- Turns the crankshaft's rotation into a walking toy's leg movement: the centre of the leg's eye must circle the shaft at 2.0 mm radius.
- Measured outward from the motor case's outer face, in mm:
  - the steel shaft, 2.0 round, has a 1.5 square from 0.15 to 3.4, whose corners keep the 2.0 round, with a shoulder at 0.15;
  - the leg, a flat ABS plate with a 7.8 round eye, lies from 1.5 to 3.5;
  - the shell stands at 3.65 and keeps the leg from coming off outward.
- The leg must not rub on the case.
- Loads: 0.3 N in walking. If the knob is forced with the feet held, 28 N mm on the shaft and so 14 N on the leg.
- About 210 rpm, lightly greased.
- 200,000 a year, two to a toy.

The leg's eye is big enough for a disc that surrounds the shaft, so the throw comes from an off-centre hole and needs no crank pin. The disc is 7.6 mm across, with 0.2 mm of play in the eye. With the hole 2.0 mm off centre, about 1 mm of wall remains outside the square's far corners.

The square hole is 1.48 mm for a press fit and runs the full 3.25 mm. Its rounded corners leave flats 1.28 mm wide, so at 28 N mm the highest pressure on them is about 3 × 28 / (1.28² × 3.25) = 16 MPa, which acetal bears. Against the ABS leg, 14 N over 7.6 × 1.9 mm is 1 MPa.

An 8.5 mm flange, 1.2 mm thick, laps the eye's edge by 0.35 mm and keeps the leg off the case, with 0.15 mm of side play each way. The same moulding serves both sides: the second is turned round and pressed on pointing the other way.

The model, in CadQuery:

```python
"""Eccentric. Z runs outward along the disc's axis from the middle of the motor case, whose outer face is at Z = 6.4."""

import cadquery as cq

GRIP = 0.02
FLOAT = 0.15  # gap from case to flange, and from flange to leg
CRANK_SQUARE = 1.5
SHAFT_CHAMFER = 0.2
CASE_HALF = 6.4
THRUST_GAP = 0.1
THROW, ECCENTRIC_D, ECCENTRIC_FLANGE_D = 2.0, 7.6, 8.5
LEG_FROM = 7.9
LEG_THICKNESS = 2.0
LEG_TO = LEG_FROM + LEG_THICKNESS
ECCENTRIC_FROM, CRANKSHAFT_HALF = CASE_HALF + FLOAT, LEG_TO - THRUST_GAP

crank_hole = (
    cq.Workplane("XY", origin=(-THROW, 0, ECCENTRIC_FROM))
    .rect(CRANK_SQUARE - GRIP, CRANK_SQUARE - GRIP)
    .extrude(CRANKSHAFT_HALF - ECCENTRIC_FROM)
    .edges("|Z")
    .fillet(THRUST_GAP)
)

eccentric = (
    cq.Workplane("XY", origin=(0, 0, ECCENTRIC_FROM))
    .circle(ECCENTRIC_FLANGE_D / 2)
    .extrude(LEG_FROM - FLOAT - ECCENTRIC_FROM)
    .faces(">Z")
    .workplane()
    .circle(ECCENTRIC_D / 2)
    .extrude(CRANKSHAFT_HALF - (LEG_FROM - FLOAT))
    .faces("<Z or >Z")
    .edges()
    .chamfer(SHAFT_CHAMFER)
    .cut(crank_hole)
)

result = eccentric
```
